Needed at 4,000 a year, this piece links the tray of a vial mixer to the top of one of the four rubber columns under it. The tray, 2.5 mm thick, lies on it and is held by an M5 x 12 screw from above; the column, 16 mm across, ends 27 mm below the tray's underside and is moulded round the piece's lower end, with room for 4 mm inside the rubber at up to 10 mm across, and it must not be twisted when the screw is tightened. The piece circles with the tray at 1.8 mm radius and up to 2,400 rpm, passes through a 32 mm hole in a fixed deck whose top is 23 mm below the tray, takes up to 160 N up and down, and meets spills and 70% ethanol.

Tightening the tray's screw would wind up the soft column, so the top 8 mm has two flats, 13 mm apart. A thin spanner holds them in the 23 mm between tray and deck.

The piece is turned from aluminium bar and the flats are milled. It moves with the tray, so weight counts: four in steel would add about 0.11 kg, and 0.11 x 0.0018 x 251² = 12 N of shaking force.

The body is 16 mm across, flush with the rubber, and 27 mm long to bridge the gap. In the deck's hole it keeps 16 - 8 - 1.8 = 6.2 mm clear as it circles. A 10 mm pin reaches 4 mm further down, so that the rubber grips its side as well as the shoulder round it. The pin is smooth, so grip alone would not hold against the 160 N upward pull: pin and shoulder must be blasted and coated with a rubber-to-metal bonding agent before the column is moulded. Over the 16 mm end the bond then carries 160 / 201 = 0.8 N/mm², well within what such bonds hold.

The M5 thread is 12 mm deep and the screw uses 12 - 2.5 = 9.5 mm of it. The drilled hole goes on to 15 mm, to leave room for the tap. Between thread and flats 4 mm of metal remains.

CAD program (FreeCAD, mm):

```python
"""Spacer top. A spanner holds its flats, just under the tray, against the tray's screw."""

import FreeCAD as App
import Part
from FreeCAD import Vector

FOOT_H = 10
BASE_T = 12
BASE_Z = FOOT_H + BASE_T
HEIGHT = 87
DECK_Z = BASE_Z + HEIGHT
TRAY_Z = DECK_Z + 23
SPACER_D = 16
RUBBER_L = 78
RUBBER_GRIP = 4
ROD_D = 10
PLUG_HEX_H = 5
PLUG_TAP = 12
PLUG_FLATS = 13
PLUG_FLATS_H = 8
RUBBER_Z = BASE_Z + PLUG_HEX_H
PLUG_L = TRAY_Z - RUBBER_Z - RUBBER_L

DOWN = Vector(0, 0, -1)

top = Part.makeCylinder(SPACER_D / 2, PLUG_L, Vector(0, 0, -PLUG_L))
top = top.makeChamfer(0.5, [e for e in top.Edges if e.CenterOfMass.z > -0.01])
rod = Part.makeCylinder(ROD_D / 2, PLUG_L + RUBBER_GRIP, Vector(0, 0, -PLUG_L - RUBBER_GRIP))
top = top.fuse(rod).removeSplitter()
for x in (-PLUG_FLATS / 2 - SPACER_D, PLUG_FLATS / 2):
    corner = Vector(x, -SPACER_D / 2, -PLUG_FLATS_H)
    top = top.cut(Part.makeBox(SPACER_D, SPACER_D, PLUG_FLATS_H, corner))
top = top.cut(Part.makeCylinder(2.5, PLUG_TAP, Vector(0, 0, 0), DOWN))
top = top.cut(Part.makeCylinder(2.1, PLUG_TAP + 3, Vector(0, 0, 0), DOWN))

result = top.removeSplitter()
Part.show(result)
```
